The belly belts of a walking exoskeleton each carry a D-ring, which gives the therapist a hold on the patient's front. Something has to keep the ring on the belt and let it swing. Three belts per machine make 150 a year.

The belt is webbing, 38 mm wide, and lies flat against the patient's belly pad. The ring is welded from 3.5 mm wire. Its straight bar has 30 mm between the corner bends and stands upright, across the belt. The ring should hang loose and fold flat when nobody holds it.

Allow for a pull of 200 N, away from the belt or along it. Nothing hard may press on the patient. The belts get sweaty and are washed.

A strip of webbing folded round the bar does this with no hard part. It is 25 mm wide, so it stays on the straight of the bar, clear of the corner bends, and inside the belt's 38 mm.

The loop is 6 mm across inside. On a 3.5 mm bar that leaves 2.5 mm of play, enough for the ring to swing and fold down. One end lies flat along the belt for 20 mm. The other comes back from the loop and lies on top of it for 10 mm, so one seam through both layers closes the loop and fixes it to the belt.

Webbing 1 mm thick keeps the doubled part at 2 mm. The two runs round the bar share 200 N over 50 mm², which is 4 MPa; the seam will be the weaker place. The strip is cut to length from woven tape.

CAD program (build123d, mm):

```python
"""Ring tab."""

from math import cos, radians, sin
from build123d import *

RING_LOOP = 3


def polar(r, angle):
    return r * cos(radians(angle)), r * sin(radians(angle))


def stations(route, offset=0):
    """A route is a start, a heading and steps: a length, or a (radius, angle) turning left. Gives each step's points, offset to the right."""
    (x, y), heading, steps = route
    here, beside = Vector(x, y), lambda p, h: p + Vector(polar(offset, h - 90))
    for step in steps:
        if isinstance(step, tuple):
            radius, angle = step[0] * (1 if step[1] > 0 else -1), step[1]
            centre = here + Vector(polar(radius, heading + 90))
            marks = [(centre + Vector(polar(radius, heading + angle * f - 90)), heading + angle * f) for f in (0, 0.5, 1)]
        else:
            marks = [(here, heading), (here + Vector(polar(step, heading)), heading)]
        yield [beside(*mark) for mark in marks]
        here, heading = marks[-1]


def band(route, thickness, width):
    """A strip on the right of a route, as wide above z = 0 as below."""
    sides = [list(stations(route, offset)) for offset in (0, thickness)]
    edges = [Edge.make_line(*p) if len(p) == 2 else Edge.make_three_point_arc(*p) for side in sides for p in side]
    edges += [Edge.make_line(sides[0][k][k], sides[1][k][k]) for k in (0, -1)]
    extrude(Face(Wire.combine(edges)[0]), width / 2, both=True)


RING_TAB = (-20, 0), 0, [20, (RING_LOOP, 230), 3.5, (6, -50), 10]

with BuildPart() as tab:
    band(RING_TAB, 1, 25)

result = tab.part
```
